This part closes the top of a drone motor's spinning can, joins it to the shaft and carries the propeller's mount.

Datum: the can's upper rim on the motor's axis, z up.

- The can is steel, 28 mm outside and 26.4 mm inside.
- The shaft is 4 mm across and is pressed in from above until its 4.6 mm collar seats at z = 3 mm.
- The upper bearing's inner ring, 5.6 mm outside, ends at z = -1.6 mm and must be backed. The still outer ring and the windings end at the same height and must not be touched.
- The propeller mount, 20.4 mm across, sits at z = 3 mm. Two M1.6 screws, 7.6 mm either side of the axis, reach 2.7 mm down.
- Loads: 7 N of lift, 0.13 N m, up to 9,000 rpm.
- The windings need cooling air.
- 120,000 a year.

At 9,000 rpm the can, the shaft and the propeller have to share one axis. I turn the cap from 6061-T6 bar and finish the bore and the spigot in one chucking, so they run true to each other. Aluminium keeps the spinning mass low and takes the M1.6 threads.

The bore is 3.97 mm for a press fit over 4.6 mm of length. A 5.5 mm hub reaches down to the bearing's inner ring only; the rest of the underside stays 0.4 mm above the windings. The 26.36 mm spigot leaves a thin film for adhesive in the can. The peak torque is 10 N at that radius, about 0.12 MPa on the bond.

Above the rim the cap slopes in to 20.6 mm, just wider than the propeller mount. Three curved slots, 1.5 mm wide, open a way for air above the windings. The webs between them are about 7 mm wide and carry the torque. Slots and threads follow on the machining centre.

The part in build123d (millimetres):

```python
"""Bell cap. Here z = 0 lies 16 mm below the can's upper rim, so the brief's heights are 16 mm less than these."""

import math
from functools import cache
from build123d import *

CAN_D = 28
CAN_BORE = 26.4
CAN_Z1 = 16
CAP_TOP = 19
CAP_TOP_D = 20.6
CAP_SLOTS, CAP_SLOT_R, CAP_SLOT_W, CAP_SLOT_ARC = 3, 11.6, 1.5, 78
SHAFT_D = 4
TUBE_TOP = 14.4
SPIGOT_Z = 14.8
PRESS = 0.03
GLUE_GAP = 0.04
MOUNT_SCREW_R = 7.6


def outline(points, inset=0.0):
    """A flat face through (x, y) or (x, y, corner radius), its sides moved in by the inset."""
    corners = [Vector(*p[:2]) for p in points]
    sense = math.copysign(1, sum(a.cross(b).Z for a, b in zip(corners, corners[1:] + corners[:1])))
    ends, arcs = [], []
    for k, corner in enumerate(corners):
        u, v = (corner - corners[k - 1]).normalized(), (corners[(k + 1) % len(corners)] - corner).normalized()
        turn = math.atan2(u.cross(v).Z, u.dot(v))
        corner += Vector(0, 0, sense).cross(u + v).normalized() * (inset / math.cos(turn / 2))
        r = max(points[k][2] - inset * sense * math.copysign(1, turn), 0.05) if len(points[k]) > 2 else 0
        leg = r * math.tan(abs(turn) / 2)
        ends.append((corner - u * leg, corner + v * leg))
        arcs.append([Edge.make_tangent_arc(corner - u * leg, u, corner + v * leg)] if r else [])
    return Face(Wire([e for k in range(len(points)) for e in (*arcs[k], Edge.make_line(ends[k][1], ends[(k + 1) % len(points)][0]))]))


def turned(profile):
    """The profile (r, z) or (r, z, corner radius), revolved about z."""
    return Solid.revolve(Plane.XZ * outline(profile), 360, Axis.Z)


CAP_PROFILE = [((SHAFT_D - PRESS) / 2, TUBE_TOP), (2.75, TUBE_TOP), (2.75, SPIGOT_Z), (CAN_BORE / 2 - 0.2, SPIGOT_Z), ((CAN_BORE - GLUE_GAP) / 2, SPIGOT_Z + 0.2),
               ((CAN_BORE - GLUE_GAP) / 2, CAN_Z1), (CAN_D / 2, CAN_Z1), (CAN_D / 2, CAN_Z1 + 0.4), (CAP_TOP_D / 2, CAP_TOP), ((SHAFT_D - PRESS) / 2, CAP_TOP)]


@cache
def make_bell_cap():
    with BuildPart() as cap:
        add(turned(CAP_PROFILE))
        with BuildSketch():
            for k in range(CAP_SLOTS):
                SlotArc(Edge.make_circle(CAP_SLOT_R, Plane.XY, k * 360 / CAP_SLOTS, k * 360 / CAP_SLOTS + CAP_SLOT_ARC), CAP_SLOT_W)
        extrude(amount=CAP_TOP, mode=Mode.SUBTRACT)
        with PolarLocations(MOUNT_SCREW_R, 2, 90):
            Hole(0.8, 2 * CAP_TOP)  # M1.6
    return cap.part


result = make_bell_cap()
```
